An encoder with its own bearings sits on the end of a motor shaft that may run out by 0.03 mm. Its body must not turn, yet must follow the shaft without loading those bearings by more than about 15 N. The part that ties it down bolts to two M3 posts 60 mm apart on the horizontal, and to two M3 feet of the encoder, 6.5 mm across and 34 mm apart on the vertical, in the same plane; the 1 mm feet leave that much room under the body. A shaft of about 9 mm passes through the middle, the encoder's 15 mm hub turns with it and ends level with the feet, the space around is 80 mm across, and a fitter must be able to turn the encoder 15 degrees each way to align it. Yearly need: 20,000.

The plate must be soft across the shaft and stiff about it. Flat strip with slender arms does both in one stamping, where a coupling would need length. I use hard 301 stainless, 0.3 mm thick, which springs without heat treatment.

Eight arms, 1.5 mm wide and about 13.5 long, work in two sets. Four beside the posts give along the horizontal, and four beside the encoder's feet give along the vertical. Taken as clamped beams, each set has about 330 N/mm; their ends give a little, which leaves about 240, so 0.03 mm of run-out costs about 7 N. Turning loads the arms at a distance from the axis, where they resist it well.

Inner corners have a 0.6 mm radius against cracks. Curved slots at the posts span 30 degrees and give the alignment; the encoder's own holes are plain. A 16 mm bore clears the shaft, and the turning hub by 0.5 mm all round.

The model, in CadQuery:

```python
"""Spring plate. A stiff middle hangs on the two tabs by four arms that give along X, and carries the encoder's two eyes by four that give along Y."""

from math import cos, radians, sin
import cadquery as cq

CLEAR = {3: 3.4, 4: 4.5, 5: 5.5}
PLATE_T = 0.3
PLATE_D = 72
PLATE_BORE = 16
PLATE_CIRCLE, PLATE_SWING, TAB_W, TAB_NECK, EYE_D = 60, 30, 24, 6, 6.5
ARM_X, ARM_W, ARM_L, ARM_GAP, ARM_R = 23, 1.5, 13.5, 1.5, 0.6  # 240 N/mm across the shaft, 1500 N m/rad about it
ENCODER_CIRCLE = 34


def polar(r, angle):
    return (r * cos(radians(angle)), r * sin(radians(angle)))


def circle_of(d, count, first=0):
    return [polar(d / 2, first + 360 * k / count) for k in range(count)]


def sheet(width, height):
    return cq.Workplane("XY").rect(width, height).extrude(PLATE_T)


ENCODER_SPOTS = circle_of(ENCODER_CIRCLE, 2, 90)

window = (EYE_D - ARM_W) / 2 + ARM_GAP
plate = (
    cq.Workplane("XY")
    .circle(PLATE_D / 2)
    .extrude(PLATE_T)
    .intersect(sheet(PLATE_D + 2, TAB_W))
    .cut(sheet(2 * (ARM_X + ARM_GAP) + ARM_W, PLATE_D))
    .union(sheet(PLATE_CIRCLE, TAB_NECK))
    .union(sheet(2 * ARM_X + ARM_W, ENCODER_CIRCLE + ARM_W))
    .rarray(2 * ARM_X - ARM_W - ARM_GAP, 1, 2, 1)
    .rect(ARM_GAP, ENCODER_CIRCLE - ARM_W)
    .cutThruAll()
    .rarray(1, ENCODER_CIRCLE - ARM_W - window, 1, 2)
    .rect(EYE_D + 2 * ARM_L, window)
    .cutThruAll()
    .pushPoints(ENCODER_SPOTS)
    .circle(EYE_D / 2)
    .extrude(PLATE_T)
)
plate = (
    plate.edges("|Z")
    .filter(lambda e: abs(e.Center().y) > 1)
    .fillet(ARM_R)
    .pushPoints([(0, 0)])
    .circle(PLATE_BORE / 2)
    .cutThruAll()
    .pushPoints(ENCODER_SPOTS)
    .circle(CLEAR[3] / 2)
    .cutThruAll()
)

inner, outer = (PLATE_CIRCLE - CLEAR[3]) / 2, (PLATE_CIRCLE + CLEAR[3]) / 2
swing = PLATE_SWING / 2
slot = (
    cq.Workplane("XY")
    .moveTo(*polar(inner, -swing))
    .threePointArc(polar(inner, 0), polar(inner, swing))
    .tangentArcPoint(polar(outer, swing), relative=False)
    .threePointArc(polar(outer, 0), polar(outer, -swing))
    .tangentArcPoint(polar(inner, -swing), relative=False)
    .close()
    .extrude(PLATE_T)
)

result = plate.cut(slot).cut(slot.mirror("YZ"))
```
